The hollow foot of our robot arm is open underneath, because screws and cables are fitted from there. Once it is assembled the opening must be shut, so that dust and mice stay out of the wiring.

The datum is floor level on the foot's centre. The opening is Ø301. Round it lies a machined face, 8 above the floor, in a recess of Ø327. It has six M4 threads on a Ø313 circle, the first at 30°.

Nothing may reach down to the floor, screw heads included (4 high). The part carries only its own weight. It is out of sight and hard to reach once the arm is bolted down, so it must not rust there. 1,500 a year.

This is only a lid, so a flat disc is enough. It is laser cut from galvanised sheet, which needs no painting for a place nobody sees.

At Ø325 it drops into the Ø327 recess with 1 mm to spare all round and laps the opening by 12 mm. The sheet is 1.52 mm thick. With 4 mm screw heads under it, 8 − 1.52 − 4 = 2.5 mm remains to the floor.

The six holes are Ø5 for M4 screws, so the disc still goes on if the thread circle is slightly off. There are no bends or ribs, as it bears no load.

CAD program (build123d, mm):

```python
"""Floor plate. Its upper face is on z = 0, which lies 8 above the floor, and z points down."""

import math
from build123d import *

def polar(radius, angle):
    return radius * math.cos(math.radians(angle)), radius * math.sin(math.radians(angle))


def ring(pcd, count, start=0):
    return [polar(pcd / 2, start + 360 * k / count) for k in range(count)]


CLEAR = {3: 3.4, 4: 4.5, 5: 5.5, 6: 6.6, 8: 9, 10: 11, 14: 15.5}
FLOOR_PLATE_D = 325
FLOOR_PLATE_T = 1.52
FLOOR_SCREWS = ring(313, 6, 30)

with BuildPart() as plate:
    with BuildSketch():
        Circle(FLOOR_PLATE_D / 2)
        with Locations(FLOOR_SCREWS):
            Circle(CLEAR[4] / 2 + 0.25, mode=Mode.SUBTRACT)
    extrude(amount=FLOOR_PLATE_T)

result = plate.part
```
